- Dark see-through windscreen and nose lamp for one face of a toy car, fitted from inside its shell.
- Datum: car's centre at axle height, y aft, z toward this face.
- Shell: 1.5 mm wall. Screen opening from y −43 to −15, up to 14.2 mm each side of the centre; on the centre line it ends at y −25.5. Lamp opening: a notch in the nose's rim, 24.6 mm wide, up to z 14.6.
- The shell has 2 mm pegs at (0, −53.5) and (0, −21.5), which are melted over into 3.4 mm heads.
- Screw tubes, 7.4 mm, stand at (±14.5, −44.5). A battery bay begins at y −8.5, and the deck below is at z 7.3.
- The face scrapes on floors at times; the car falls from 0.85 m, and no splinters may result.
- 200,000 a year.

Smoked polycarbonate is transparent and does not splinter in a fall, which rules out the cheaper clear styrene.

Two separate panes would mean two parts to place and fix. I join them by a 1.1 mm liner that follows the inside of the shell at 0.1 mm, with a pane standing up into each opening. The panes have 0.1 mm of gap all round and stop 0.5 mm below the outer surface, so the shell takes the scrapes along their edges. The screen's middle bulges about 2 mm above the shell beside it and will still get scratched, but it does not splinter.

The liner narrows to 4.5 mm each side of the centre just ahead of the screw tubes, and passes between them. It ends at y −12, short of the battery bay. Two 2.2 mm holes take the pegs. Round each hole the inner surface is levelled, since a melted head needs a flat seat and the liner slopes there.

The model, in CadQuery:

```python
"""Lower glazing."""

import math
import cadquery as cq

WALL = 1.5
DRAFT = 1.0
PLAY = 0.2
TYRE_R = 35
BAND = [(14.6, -62.2), (31, -54.4), (31, 54), (22, 60)]
BAND_H = 7.3
SHELL_STEP = 0.7  # BAND is the outline of the car's waist; the shell stands this far inside it
SIDE_X, BLEND = 31, 2.5
CABIN_LEAN, CABIN_FOOT = 33, 12
GLASS_SUNK, GLASS_GAP, GLASS_T = 0.5, 0.1, 1.1
PEG_D = 2.0
STAKE_D = 3.4
LOWER_BODY = [(-64, 15.2, (13, 15.0), (26, 14.0), 11.4), (-55, 17.6, (14, 17.2), (26.5, 16.6), 13.6), (-45, 19.3, (16, 18.3), (27, 18.2), 15.4),
              (-32, 20.3, (17, 19.0), (27, 19.6), 16.7), (-17, 20.6, (18, 19.6), (27, 20.4), 17.2), (-2, 20.8, (18, 20.2), (26.5, 20.8), 17.0),
              (14, 21.0, (18, 20.6), (26, 20.8), 16.6), (30, 21.0, (18, 20.6), (26, 20.6), 16.4), (46, 20.6, (18, 20.2), (26, 20.0), 16.0),
              (62, 19.6, (18, 19.2), (26, 18.8), 15.4)]
LOWER_CABIN = [(-54, (6.0, 16.0), (3.6, 16.4), 16.5), (-44, (8.0, 20.8), (5.0, 21.9), 22.2), (-34, (11.0, 21.5), (6.5, 24.5), 25.0),
               (-24, (13.6, 21.7), (7.6, 25.5), 26.1), (-14, (15.4, 21.4), (8.6, 24.8), 25.2), (-4, (15.6, 20.0), (9.0, 22.0), 22.2)]
LOWER_DECK, LOWER_DECK_Z = [(12, -11), (17.5, -6.5), (17.5, 46), (15, 53)], 23.5
LOWER_NOSE = ((-61.5, BAND_H), (-59.4, 16))
LOWER_TAIL = ((52.5, 23.5), (59, 16))
LOWER_SCREEN = [(0, -43), (6.8, -42.6), (11.6, -28), (14.2, -15), (9.6, -18.5), (7.4, -25), (0, -25.5)]
LOWER_LAMP_X, LOWER_LAMP_Z = 12.3, 14.6
LOWER_LINER = [(0, -63), (14, -63), (14, -55), (4.5, -52), (4.5, -45.5), (8.4, -44), (13.4, -28.4), (16.2, -12), (8.4, -16.6), (4, -18), (0, -18)]
LOWER_STAKES = [(0, -53.5, 14.0), (0, -21.5, 22.4)]


def both_sides(half):
    """A closed outline from its half at x >= 0."""
    return [*half, *((-x, z) for x, z in reversed(half) if x)]


def inset(points, by):
    """An anticlockwise outline with its edges moved inward: by one distance, or by one for each edge."""
    count, moved = len(points), []
    by = by if isinstance(by, list) else [by] * count
    for k, corner in enumerate(points):
        here = cq.Vector(*corner)
        before, after = cq.Vector(*points[k - 1]), cq.Vector(*points[(k + 1) % count])
        a, b = (cq.Vector(0, 0, 1).cross(edge).normalized() for edge in (here - before, after - here))
        turn = a.cross(b).z
        if abs(turn) < 1e-6:
            step = a * by[k]
        else:
            step = cq.Vector(by[k - 1] * b.y - by[k] * a.y, by[k] * a.x - by[k - 1] * b.x) * (1 / turn)
        moved.append((here.x + step.x, here.y + step.y))
    return moved


def lean(height, draft=DRAFT):
    return abs(height) * math.tan(math.radians(draft))


def prism(points, z0, z1, draft=0):
    """An outline at z0, drawn up to z1 and narrowing on the way."""
    return cq.Workplane("XY", origin=(0, 0, z0)).polyline(points).close().extrude(z1 - z0, taper=draft)


def beyond(line, depth):
    """All that lies outside the plane through two points (y, z), moved back by depth."""
    (y0, z0), (y1, z1) = line
    plane = cq.Plane(origin=(0, y0, z0), xDir=(1, 0, 0), normal=(0, z0 - z1, y1 - y0))
    return cq.Workplane(plane).workplane(offset=-depth).rect(200, 200).extrude(100)


def blended(points, corners):
    """A closed wire through points, with the corners named by their numbers blended."""
    count, edges, ends = len(points), [], []
    for k, here in enumerate(points):
        if k in corners:
            ways = [other - here for other in (points[k - 1], points[(k + 1) % count])]
            ends.append([here + way.normalized() * min(BLEND, 0.4 * way.Length) for way in ways])
        else:
            ends.append([here, here])
    for k, here in enumerate(points):
        if k in corners:
            edges.append(cq.Edge.makeBezier([ends[k][0], here, ends[k][1]]))
        edges.append(cq.Edge.makeLine(ends[k][1], ends[(k + 1) % count][0]))
    return cq.Wire.assembleEdges(edges)


def hull(sections, depth, soft):
    """A smooth loft along y through half sections that run from the foot to the middle, lowered by depth; soft: the corners that are blended."""
    wires = []
    for y, half in sections:
        outline = both_sides(half)
        last = len(outline) - 1
        points = [cq.Vector(x, y, z) for x, z in inset(outline, [depth] * last + [0])]
        wires.append(blended(points, [*soft, *(last - k for k in soft)]))
    return cq.Workplane(obj=cq.Solid.makeLoft(wires))


def wings(rows, depth):
    sections = []
    for y, middle, valley, crest, side in rows:
        flank = (SIDE_X + 2, side - (crest[1] - side) * 2 / (SIDE_X - crest[0]))
        sections.append((y, [(SIDE_X + 9, 0), flank, crest, valley, (0, middle)]))
    return hull(sections, depth, soft=(2, 3))


def cabin(rows, depth):
    sections = []
    for y, sill, edge, middle in rows:
        foot = (sill[0] + lean(sill[1] - CABIN_FOOT, CABIN_LEAN), CABIN_FOOT)
        sections.append((y, [foot, sill, edge, (0, middle)]))
    return hull(sections, depth, soft=(2, 3))


def shell_plan(depth):
    """A room reaches 1 past the rim."""
    past = 1
    return prism(inset(both_sides(BAND), SHELL_STEP + depth - lean(past)), BAND_H - past, TYRE_R, DRAFT)


def lower_skin(depth):
    """All that lies deeper than depth under the shell's outer surface, drawn with this face up."""
    deck_top = inset(both_sides(LOWER_DECK), lean(depth, 25))
    deck_foot = inset(deck_top, -lean(6.5, 40))
    deck_z = LOWER_DECK_Z - depth
    return (
        wings(LOWER_BODY, depth)
        .union(cabin(LOWER_CABIN, depth))
        .union(prism(deck_foot, deck_z - 6.5, deck_z, 40))
        .intersect(shell_plan(depth))
        .cut(beyond(LOWER_NOSE, depth + 0.1))
        .cut(beyond(LOWER_TAIL, depth + 0.1))
    )


def lower_lamp(less):
    """A notch in the rim of the nose."""
    return (
        cq.Workplane("XY", origin=(0, BAND[0][1] + 2.5, BAND_H - 1))
        .rect(2 * (LOWER_LAMP_X - less), 7)
        .extrude(LOWER_LAMP_Z - less - (BAND_H - 1), taper=2)
    )


def lower_windows(less):
    """Windows as seen along the mould's pull."""
    return prism(inset(both_sides(LOWER_SCREEN), less), BAND_H + 3, TYRE_R).union(lower_lamp(less))


z0 = BAND_H + GLASS_GAP

sunk = lower_skin(GLASS_SUNK)
back = lower_skin(WALL + GLASS_GAP)
under = lower_skin(WALL + GLASS_GAP + GLASS_T)

panes = lower_windows(GLASS_GAP).intersect(sunk)

room = under  # less a level seat for each peg's head
for x, y, z in LOWER_STAKES:
    seat_r = (STAKE_D + 1) / 2
    room = room.cut(
        cq.Workplane(obj=cq.Solid.makeCone(seat_r, seat_r + lean(TYRE_R - z, 3), TYRE_R - z, pnt=cq.Vector(x, y, z)))
    )

pegs = (
    cq.Workplane("XY", origin=(0, 0, z0))
    .pushPoints([(x, y) for x, y, _ in LOWER_STAKES])
    .circle((PEG_D + PLAY) / 2)
    .extrude(TYRE_R - z0)
)

glass = (
    back.union(panes)
    .cut(room)
    .intersect(prism(both_sides(LOWER_LINER), z0, TYRE_R))
    .cut(pegs)
)

result = glass
```
